Hoisting a 140 kg transformer by two hooks puts 690 N on a lifting point of one of the two clamps (4,000 a year) that grip its upper yoke from front and rear. With the middle of the face towards the yoke as datum, two M8 bolts in 10 mm insulating sleeves pull with 18 kN each at x ±140, z 0 mm; the yoke's top is at z 30 mm and its ends at x ±170 mm; and wedges that hold the coils down press up on the clamp's lower edge at z -30 mm, out to x ±209 mm. A hook or shackle must pass through freely above the yoke, near either end of the clamp.

The lifting points are cut in one piece with the clamp, so no weld carries the lift. It is 4 mm S235 steel, laser cut, bent once and varnished with the core.

An ear 50 mm wide rises at each end. Its 25 mm hole is centred at z 55 mm, so the opening starts 12.5 mm above the yoke. Beside the hole, 690 N on 2 x 12.5 x 4 = 100 mm² is 7 MPa.

Between the ears a flange 310 mm long turns out to 45 mm and keeps the web from bowing between the bolts. The ears stay flat, in line with the pull. A 5 mm relief separates each from the bend and leaves 47 mm of web: 690 x 27.5/1,473 = 13 MPa, against 235 MPa.

The 420 mm length reaches past the outermost wedges, which lie beyond the yoke. The bolt holes are 10.5 mm, with a slot on either side of each.

The part in FreeCAD (millimetres):

```python
"""Upper clamp. Angle with its flange at the top, between two lifting ears. Origin: the middle of the face toward the yoke."""

import math

import FreeCAD as App
import Part
from FreeCAD import Vector

LEG_W = 60
LEG_PITCH = 140
CLAMP_L = 420
CLAMP_T = 4
UPPER_FLANGE = 45
EAR_W, EAR_RISE, LIFT_HOLE_D = 50, 25, 25  # lifting ears, whose holes stand free above the yoke for a hook or a shackle
RELIEF_W, RELIEF_DEPTH = 5, 13  # between an ear and the flange
CLAMP_SLOTS, CLAMP_SLOT_H, CLAMP_SLOT_R = ((20, 105), (10, 166)), 10, 2  # length and place, beside each upper clamp bolt
SLEEVE_HOLE = 10.5
BOTH = (-1, 1)
LIFT_HOLE_X, LIFT_HOLE_Z, UPPER_FLANGE_L = (CLAMP_L - EAR_W) / 2, LEG_W / 2 + EAR_RISE, CLAMP_L - 2 * (EAR_W + RELIEF_W)


def line(a, b):
    return Part.LineSegment(a, b).toShape()


def arc(a, b, c):
    return Part.Arc(a, b, c).toShape()


def hole(diameter, x, z):
    return Part.makeCylinder(diameter / 2, CLAMP_T, Vector(x, 0, z), Vector(0, -1, 0))


def slot(length, x):
    box = Part.makeBox(length, CLAMP_T, CLAMP_SLOT_H, Vector(x - length / 2, -CLAMP_T, -CLAMP_SLOT_H / 2))
    return box.makeFillet(CLAMP_SLOT_R, [e for e in box.Edges if e.BoundBox.YLength > CLAMP_T / 2])


def upper_flange(bottom):
    """The flange and its bend, from that level up."""
    inside, outside = CLAMP_T, 2 * CLAMP_T
    x, y, top = -UPPER_FLANGE_L / 2, -outside, LEG_W / 2
    c = math.sqrt(0.5)
    section = Part.Wire([
        arc(Vector(x, 0, bottom), Vector(x, y + outside * c, bottom + outside * c), Vector(x, y, top)),
        line(Vector(x, y, top), Vector(x, -UPPER_FLANGE, top)),
        line(Vector(x, -UPPER_FLANGE, top), Vector(x, -UPPER_FLANGE, top - CLAMP_T)),
        line(Vector(x, -UPPER_FLANGE, top - CLAMP_T), Vector(x, y, top - CLAMP_T)),
        arc(Vector(x, y, top - CLAMP_T), Vector(x, y + inside * c, bottom + inside * c), Vector(x, -CLAMP_T, bottom)),
        line(Vector(x, -CLAMP_T, bottom), Vector(x, 0, bottom)),
    ])
    return Part.Face(section).extrude(Vector(UPPER_FLANGE_L, 0, 0))


def ear_edges(side, bottom, top):
    """Outline of one ear and its relief, from the bottom corner to the flange."""
    relief_z = (LEG_W + RELIEF_W) / 2 - RELIEF_DEPTH
    end, ear, flange = side * CLAMP_L / 2, side * (CLAMP_L / 2 - EAR_W), side * UPPER_FLANGE_L / 2
    return [
        line(Vector(end, 0, bottom), Vector(end, 0, LIFT_HOLE_Z)),
        arc(
            Vector(end, 0, LIFT_HOLE_Z),
            Vector(side * LIFT_HOLE_X, 0, LIFT_HOLE_Z + EAR_W / 2),
            Vector(ear, 0, LIFT_HOLE_Z),
        ),
        line(Vector(ear, 0, LIFT_HOLE_Z), Vector(ear, 0, relief_z)),
        arc(
            Vector(ear, 0, relief_z),
            Vector((ear + flange) / 2, 0, relief_z - RELIEF_W / 2),
            Vector(flange, 0, relief_z),
        ),
        line(Vector(flange, 0, relief_z), Vector(flange, 0, top)),
    ]


def upper_web(top):
    """The web with an ear at each end; between the reliefs it goes up to that level."""
    bottom = -LEG_W / 2
    left, right = [ear_edges(side, bottom, top) for side in BOTH]
    outline = Part.Wire(
        [line(Vector(-CLAMP_L / 2, 0, bottom), Vector(CLAMP_L / 2, 0, bottom))]
        + right
        + [line(Vector(UPPER_FLANGE_L / 2, 0, top), Vector(-UPPER_FLANGE_L / 2, 0, top))]
        + left[::-1]
    )
    web = Part.Face(outline).extrude(Vector(0, -CLAMP_T, 0))

    holes = []
    for side in BOTH:
        holes.append(hole(LIFT_HOLE_D, side * LIFT_HOLE_X, LIFT_HOLE_Z))
        holes.append(hole(SLEEVE_HOLE, side * LEG_PITCH, 0))
        for length, x in CLAMP_SLOTS:
            holes.append(slot(length, side * x))
    return web.cut(holes)


bend_z = LEG_W / 2 - 2 * CLAMP_T
clamp = upper_web(bend_z).fuse(upper_flange(bend_z)).removeSplitter()

result = clamp
Part.show(result)
```
